A driverless cart stands on a 4 mm steel floor pan. Along each side, one member must lead the forces of the castors and of a drive wheel's spring tower into two upright cross walls.

Datum: the pan's top, midway along the cart; x runs forward.

- The cross walls are 3 mm steel, with inner faces at x = 148 and x = -188. They can be notched up to 60 mm above the pan.
- The pan can be slotted at x = ±170. From x = -52 to 52 it is cut away under the member, for the wheel's carrier.
- The tower stands against the member's outer face, from x = -64 to 64. It pulls up with 710 N, shared by legs at x = ±62.
- One castor at each end, at x = ±255, pushes up with up to 340 N.
- Other brackets begin at x = ±254. A motor driver lies 18 mm inside the tower's face.
- Dry indoor use; 600 a year, one part for both sides.

This is a beam on edge, so a flat plate does the job: 3 mm S235, laser-cut with no bend, then welded and coated with the steel frame.

It is 40 mm high, which gives a section modulus of 3 × 40² / 6 = 800 mm³. The castor acts 104 mm beyond the front wall's outer face, so the plate alone would see 340 × 104 / 800 = 44 MPa. The tower's two legs give about 49 MPa between the walls. Both are far below the steel's 235 MPa. The pan helps, except over its opening, where the plate carries the load alone.

The plate runs through notches in both walls and is 500 mm long, which leaves 4 mm to the brackets at each end. The upper corners are cut off by 30 mm, because the bending fades towards the ends.

Two tabs, 20 mm long and 4 mm deep, drop into the pan at x = ±170 and place the plate for welding. It is symmetrical, so either side takes it.

The part in CadQuery (millimetres):

```python
"""Runner, drawn lying flat: y points up from the pan's top, and z across the cart."""

import cadquery as cq

PAN_T = 4
WALL_T = 3
TAB_L = 20
RUNNER_L = 500
RUNNER_H = 40
RUNNER_TAB_X = 170


def pair(pitch):
    return [(-pitch / 2, 0), (pitch / 2, 0)]


runner = (
    cq.Workplane("XY")
    .box(RUNNER_L, RUNNER_H, WALL_T, centered=(True, False, True))
    .edges("|Z")
    .edges(">Y")
    .chamfer(0.75 * RUNNER_H)
)
tabs = (
    cq.Workplane("XY", origin=(0, -PAN_T, 0))
    .pushPoints(pair(2 * RUNNER_TAB_X))
    .box(TAB_L, PAN_T, WALL_T, centered=(True, False, True))
)

result = runner.union(tabs)
```
